Clamp the outer rings of two angular contact bearings in an actuator's aluminium rear block, from behind. The rear face of the second bearing is zero.

The outer ring measures 17 mm outside, with 0.3 mm chamfers, and 13.4 mm inside; the inner ring, 9.6 mm outside, turns. The block has an M20 x 1 thread, complete from 1 mm to 9.5 mm behind zero, and a brass-tipped M3 locking screw that comes in from the side at 2.5 mm. A 9.5 mm spacer turns on the axis, and from 5.5 mm on a hexagon nut, 13.9 mm over its corners, turns with it. You can reach the piece only from the rear, and it is tightened before the spacer, the nut and their shaft go in.

When the actuator pushes at stall, 424 N press on it. Grease, no water. Quantity: 1,500 a year.

A threaded ring can clamp the bearings without tolerances on their depth. It is turned from free-cutting steel, and the clamping face is cut while the part is held by its own thread, so that it presses the bearing evenly. Black oxide is enough in grease.

The 14 mm bore leaves a face from 14 to 16.4 mm on the outer ring, where its chamfer begins, and stays clear of the inner one.

At 5 mm long, it ends 0.5 mm before the nut and leaves thread for the side screw to press on, which the screw's brass tip spares. About 3.5 mm of full thread engages; under 424 N its shear is roughly 4 MPa.

A slot 3 mm wide and 1.5 mm deep across the rear face takes a flat tool from behind. The thread has 0.5 mm chamfers at both ends.

The model, in CadQuery:

```python
"""Bearing retainer. Clamps the outer rings, and is turned by its slot.

y = 0 is the slotted rear face, and y points forward: the clamping face, at y = 5, lies at the brief's zero.
"""

import cadquery as cq

LEAD_IN = 0.5
RETAINER_M, RETAINER_L, RETAINER_BORE = 20, 5, 14
SPANNER_W, SPANNER_DEPTH = 3, 1.5

retainer = (
    cq.Workplane("XZ")
    .circle(RETAINER_M / 2)
    .extrude(-RETAINER_L)
    .edges("%CIRCLE")
    .chamfer(LEAD_IN)
    .faces("<Y")
    .workplane()
    .hole(RETAINER_BORE)
    .cut(cq.Workplane("XY").box(2 * RETAINER_M, 2 * SPANNER_DEPTH, SPANNER_W))
)

result = retainer
```
